Your piece closes a round wafer box by a clockwise twist. Heights are from the table, on the axis.

The box's neck, radii 50.6 to 52.0, ends in a rim at 12.2: stop there. Four tabs, 5 mm wide, stand out to radius 53.3 at 45°, 135°, 225° and 315°, tops at 11.8. Each underside has a rounded heel at 9.48, 1.9 mm clockwise of its middle, with slopes of 10° behind and 8° ahead, then rises to 11.3. Allow for heights 0.1 up or down. Outside the neck a shoulder lies at 8.2.

A spring's ring, radius 14.25, pushes up with 2.6 N and holds the open lid 1.7 high. The next box stands on you with 4 N; its foot is 108.2 inside, 111 outside.

Shut with a click, below 0.8 N m, and keep dust out. Expect 55 °C, isopropanol rinses and 200,000 a year.

Polypropylene stands the isopropanol, and one straight-pull injection mould suits the volume. The 1.6 mm top lands on the rim, which fixes the shut height.

Under each tab runs a ramp at 8°, shallow enough for friction to hold. Its nose, at 9.2, passes under the tab's raised end even with the lid 1.7 high. Three notches, each 0.1 mm above the last, take up the scatter in height. The heel clicks over a crest about 0.13 mm above each notch.

The mould reaches the ramp through a 16 mm window in the top, outside the rim, clear of the wafer's room. The skirt beside it, about 0.8 mm thick at the top, twists as the ramp's spring.

A lip 1.2 mm deep hangs inside the neck, with about 0.45 mm of gap, and covers the joint against dust. A step 107.6 mm across locates the next box, and a cove beneath keeps the wall there near 1.2 mm.

CAD program (build123d, mm):

```python
"""Lid."""

from math import degrees, radians, tan
from build123d import *

OUTER_R = 55.5
WALL = 1.4
DRAFT = 1
SHUT_OFF_DRAFT = 3  # steel on steel, in the windows
SHUT_OFF = 0.45  # margin of a window round its tab or ramp
EDGE_R = 0.4
ROOT_R = 0.3
GRIP_R = 0.6
GRIP_PROUD = 0.35
POCKET_R = 50.6  # wafer pocket 100
RIM_Z = 12.2  # the shut lid lies on it
LID_Z = 8.5
TOP_T = 1.6
STACK_PITCH = 13
PLAY = 0.3
COVE_R = 1.5  # keeps the wall under the stacking step
LIP_W = 0.8  # dust lip inside the neck
LIP_H = 1.2
LIP_GAP = 0.4  # more than the play, so that nothing rubs in the pocket
LID_GRIPS = 24
WELL_R = 1.2
WELL_H = 0.5
HOLLOW_H = 0.2  # under the lid, over the spring's gate
LOCKS = 4
LOCK_AT = 45
TAB_W = 5
TAB_Z = 11.8  # its top
TAB_HEEL = 0.6
OVERLAP = 1
WINDOW_ARC = 17
STRIP_T = 0.8  # the skirt beside a window: it twists, and is the ramp's spring
STOP_ARC = 1.2  # length of the end stop
LOCK_Z = 9.5  # where the heel sits in the middle notch
RAMP_SLOPE = 8  # self-locking
RAMP_NOSE = 2.5  # length before the first crest
RAMP_END = 2  # length after the last notch
NOTCHES = (-1, 0, 1)  # detents along the ramp, for tight, nominal and loose mouldings
NOTCH_STEP = 0.1  # each lies this much above the last
NOTCH_H = 0.15  # crest behind the heel
NOTCH_SLOPE = 10  # of the crest's back and of the heel
CREST_R = 2
TAKE_UP_ARC = 3.6  # from the middle notch to the end stop
CROWN_R = 5.2
PIP_R = 2.2


def rise(run, angle):
    """Height that a slope gains over a run."""
    return run * tan(radians(angle))


NECK_R = POCKET_R + WALL
SKIRT_R = OUTER_R - WALL
RAMP_R = NECK_R + PLAY
TAB_R = RAMP_R + OVERLAP
TAB_ARC = degrees(TAB_W / TAB_R)
STOP_AT = TAB_ARC / 2 + TAKE_UP_ARC
RAMP_START = STOP_AT - WINDOW_ARC
HEEL_Y = TAB_HEEL - TAB_W / 2
NOTCH_BACK = NOTCH_H / rise(1, NOTCH_SLOPE)
NOTCH_PITCH = NOTCH_BACK + (NOTCH_STEP + NOTCH_H) / rise(1, RAMP_SLOPE)
HEIGHT = RIM_Z + TOP_T


def segment(inner, outer, start, end, root, tip, taper):
    """Part of a ring between two angles, tapering from the height root to the height tip."""
    with BuildPart() as block:
        with BuildSketch(Plane.XZ.rotated((0, 0, start))):
            with Locations(((inner + outer) / 2, (root + tip) / 2)):
                Rectangle(outer - inner, abs(tip - root))
        revolve(axis=Axis.Z, revolution_arc=end - start)
        draft(block.faces().sort_by(Axis.Z)[1:-1], Plane((0, 0, root), z_dir=(0, 0, tip - root)), taper)
    return block.part


def corners(sketch, *points):
    """The corners of a sketch at these points."""
    return [sketch.vertices().sort_by_distance(point)[0] for point in points]


def at_locks():
    """The places of the locks round the neck."""
    return PolarLocations(0, LOCKS, LOCK_AT)


def grip_ribs(count, bottom, top):
    """Half-round ribs up the outside of a skirt."""
    with BuildPart() as ribs:
        with BuildSketch(Plane.XY.offset(bottom)):
            with PolarLocations(OUTER_R + GRIP_PROUD - GRIP_R, count):
                Circle(GRIP_R)
        extrude(amount=top - bottom, taper=DRAFT)
    return ribs.part


def ramp_line():
    """The ramp's top as (y, z): its nose, a crest and a notch for each detent, and its end."""
    line = []
    for notch in NOTCHES:
        y, z = HEEL_Y + notch * NOTCH_PITCH, LOCK_Z + notch * NOTCH_STEP
        line += [(y - NOTCH_BACK, z + NOTCH_H), (y, z)]
    nose = (line[0][0] - RAMP_NOSE, line[0][1] - rise(RAMP_NOSE, RAMP_SLOPE))
    return [nose, *line, (y + RAMP_END, z + rise(RAMP_END, RAMP_SLOPE))]


def ramp_window():
    """The room round a ramp, open upward through the lid."""
    stop = STOP_AT + degrees(rise(HEIGHT - TAB_Z, SHUT_OFF_DRAFT) / TAB_R)
    line, lean = ramp_line(), rise(LOCK_Z, SHUT_OFF_DRAFT)
    with BuildPart() as window:
        add(segment(NECK_R, OUTER_R - STRIP_T, RAMP_START, stop, HEIGHT, LID_Z, SHUT_OFF_DRAFT))
        fillet(window.edges().filter_by_position(Axis.Z, LOCK_Z, RIM_Z), EDGE_R)
        with BuildSketch(Plane.YZ) as ramp:
            Polygon((line[0][0] - lean, 0), (line[-1][0] + lean, 0), *line[::-1], align=None)
            fillet(corners(ramp, *line[1:-1:2]), CREST_R)
            fillet(corners(ramp, line[0], line[-1]), EDGE_R)
        extrude(amount=OUTER_R, mode=Mode.SUBTRACT)
        root = window.edges(Select.NEW).filter_by_position(Axis.X, TAB_R + PLAY, OUTER_R)
        fillet(root.filter_by_position(Axis.Z, LID_Z + ROOT_R / 2, RIM_Z), ROOT_R)
    return window.part


step_r, lip_r, lean = SKIRT_R - PLAY, POCKET_R - LIP_GAP, rise(LIP_H, DRAFT)
lip = [(lip_r - LIP_W - lean, RIM_Z), (lip_r - LIP_W, RIM_Z - LIP_H), (lip_r, RIM_Z - LIP_H), (lip_r + lean, RIM_Z)]
cove = (SKIRT_R - rise(RIM_Z - LID_Z, DRAFT), RIM_Z)
ledge, step = (OUTER_R - rise(STACK_PITCH - LID_Z, DRAFT), STACK_PITCH), (step_r, STACK_PITCH)
with BuildPart() as lid:
    # Top with gate well and dust lip, and skirt; the step round the top takes the foot of the next carrier
    with BuildSketch(Plane.XZ) as section:
        Polygon((0, RIM_Z + HOLLOW_H), (PIP_R, RIM_Z + HOLLOW_H), (CROWN_R, RIM_Z), *lip, cove, (SKIRT_R, LID_Z),
                (OUTER_R, LID_Z), ledge, step, (step_r - rise(HEIGHT - STACK_PITCH, DRAFT), HEIGHT),
                (WELL_R + WELL_H, HEIGHT), (WELL_R, HEIGHT - WELL_H), (0, HEIGHT - WELL_H), align=None)
        fillet(corners(section, cove), COVE_R)
        fillet(corners(section, ledge), EDGE_R)
        fillet(corners(section, step, *lip), ROOT_R)
    revolve(axis=Axis.Z)
    add(grip_ribs(LID_GRIPS, LID_Z, STACK_PITCH - EDGE_R))
    # A pad at each lock, of which the window leaves the ramp and the end stop
    entry = RAMP_START + degrees(SHUT_OFF / TAB_R)
    pad = segment(RAMP_R, OUTER_R - WALL / 2, entry, STOP_AT + STOP_ARC, RIM_Z, LID_Z, DRAFT)
    window = ramp_window()
    with at_locks():
        add(pad)
        add(window, mode=Mode.SUBTRACT)

result = lid.part
```
